The side walls of a robot's rear cover each have a window that runs out round the rear corner. We want a sunken panel behind it, and 120 a year, for left and right together.

Take depths inward from the wall's outside. The wall is 1.9 mm thick and its corner has a 16 mm inside radius. The window is 157 mm high and ends at the front in a half circle of 78.5 mm radius, whose centre is 230 mm ahead of the point where the corner's bend begins. Past the corner, the back panel's edge is 21 mm in from the wall's outside. The back panel has a hollow of its own, 11 mm deep and 124 mm high at its floor, on the same centre height, and the two should read as one.

The panel stays in for good and carries nothing but knocks and hose spray.

A hollow that tapers and also turns a corner can't be folded from flat sheet. At 120 a year a simple press tool pays, so a laser-cut blank of 1.52 mm DC01 is dished and wrapped round the corner in one stroke.

A flat rim, 12 mm wide, lies behind the window's edge for the weld. From there the hollow sinks 9.1 mm, to 11 mm below the wall's outside, and narrows from 157 to 124 mm in height. Both match the back panel. The front slopes far more gently than the top and bottom, over 42 mm, which also spares the sheet where it must stretch in two directions.

The wrapped corner has a 16 mm outside radius, so it nests in the wall's bend. The sheet ends 0.15 mm short of the back panel, as a root gap for welding. The shape is symmetrical about its long axis, so one tool serves left and right.

The model, in CadQuery:

```python
"""Side panel. x runs forward, and the corner's bend begins at x = -418.1; z runs inward from the wall's outside."""

import math
import cadquery as cq

LID_T = 1.52
SKIN_T = 1.9
BODY_HALF = 365
BODY_REAR = -436
BODY_CORNER = 16
BODY_IN, REAR_HALF = BODY_HALF - SKIN_T, 344
WINDOW_R = 78.5
WINDOW_X = -188
DISH_R = 62
DISH_X = -214
DISH_DEEP = 11


def round_ended(height, rear, centre, radius):
    """A window along the housing's side, round at the front."""
    diagonal = radius * math.sqrt(0.5)
    return (
        cq.Workplane("XY", origin=(0, 0, height))
        .moveTo(rear, radius)
        .lineTo(centre, radius)
        .threePointArc((centre + diagonal, diagonal), (centre + radius, 0))
        .threePointArc((centre + diagonal, -diagonal), (centre, -radius))
        .lineTo(rear, -radius)
        .close()
    )


def side_dish(sunk, rear):
    """The hollow of a side panel, so much further in. Its sketches lie along the panel, z inward from the housing's outside."""
    levels = ((WINDOW_X, WINDOW_R, SKIN_T), (DISH_X, DISH_R, DISH_DEEP))
    wires = [round_ended(deep + sunk, rear, x - sunk / 8, r + sunk / 4).val() for x, r, deep in levels]
    return cq.Workplane(obj=cq.Solid.makeLoft(wires, True))


def make_side_panel():
    """The dished sheet inside a rim, wrapped round the rear corner."""
    rear = BODY_REAR + BODY_CORNER + SKIN_T
    corner = BODY_CORNER + SKIN_T
    flange_long = BODY_IN - BODY_CORNER - REAR_HALF - 0.15  # a root gap to the rear panel

    skin = (
        round_ended(SKIN_T, rear, WINDOW_X, WINDOW_R + 12)
        .extrude(LID_T)
        .union(side_dish(LID_T, rear))
        .cut(side_dish(0, rear))
    )
    bend = cq.Workplane(
        obj=cq.Solid.revolve(
            skin.faces("<X").val(), 90, cq.Vector(rear, 0, corner), cq.Vector(rear, 1, corner)
        )
    )
    flange = cq.Workplane(
        obj=cq.Solid.extrudeLinear(bend.faces(">Z").val(), cq.Vector(0, 0, flange_long))
    )
    return skin.union(bend).union(flange)


result = make_side_panel()
```
